- Keeps an aluminium valve spool from rubbing on its aluminium bore; two per valve, 40,000 a year.
- Spool: 8.2 mm across. The ring sits in a groove with a 7 mm floor, whose width will be cut to suit. There is 8.6 mm between the seal grooves on either side.
- Bore: 9 mm, but interrupted by an exhaust chamber. With its rounded edges, the gap in the true bore is 6.2 mm long.
- The spool slides ±3 mm, up to 2 cycles a second, and carries the ring across this gap.
- The ring must go on over the 8.2 mm spool.
- Greased once; filtered, unoiled air, −10 to 60 °C.
- It needn't seal.

The gap in the bore decides the width. A ring shorter than 6.2 mm could stand wholly over the chamber and carry nothing, so I make it 7 mm, which always leaves some of it on a land and still fits between the seal grooves.

It is 7 mm inside, to sit on the groove's floor, and 8.8 outside. That gives 0.1 mm of clearance to the bore all round, and stands 0.3 mm proud of the spool, so the ring touches first.

A split lets it spring over the spool. Opening the 0.9 mm wall from 7 to 8.2 mm inside strains it by roughly 1.5% on average and twice that opposite the split, which polyamide takes. The 1 mm gap also leaves room for the ring to lengthen as it takes up moisture.

PA6 slides well on greased aluminium. It is injection moulded, parted at one end and gated on that end face, so neither mark is on the bearing surface.

CAD program (FreeCAD, mm):

```python
"""Wear ring."""

import FreeCAD as App
import Part
from FreeCAD import Vector

RING_OD, RING_ID, RING_W, RING_GAP = 8.8, 7, 7, 1  # wider than the chamber that it crosses
outside = RING_OD
inside = RING_ID
width = RING_W
gap = RING_GAP

ring = Part.makeCylinder(outside / 2, width)
ring = ring.cut(Part.makeCylinder(inside / 2, width))
ring = ring.cut(Part.makeBox(outside, gap, width, Vector(0, -gap / 2, 0)))

result = ring.removeSplitter()
Part.show(result)
```
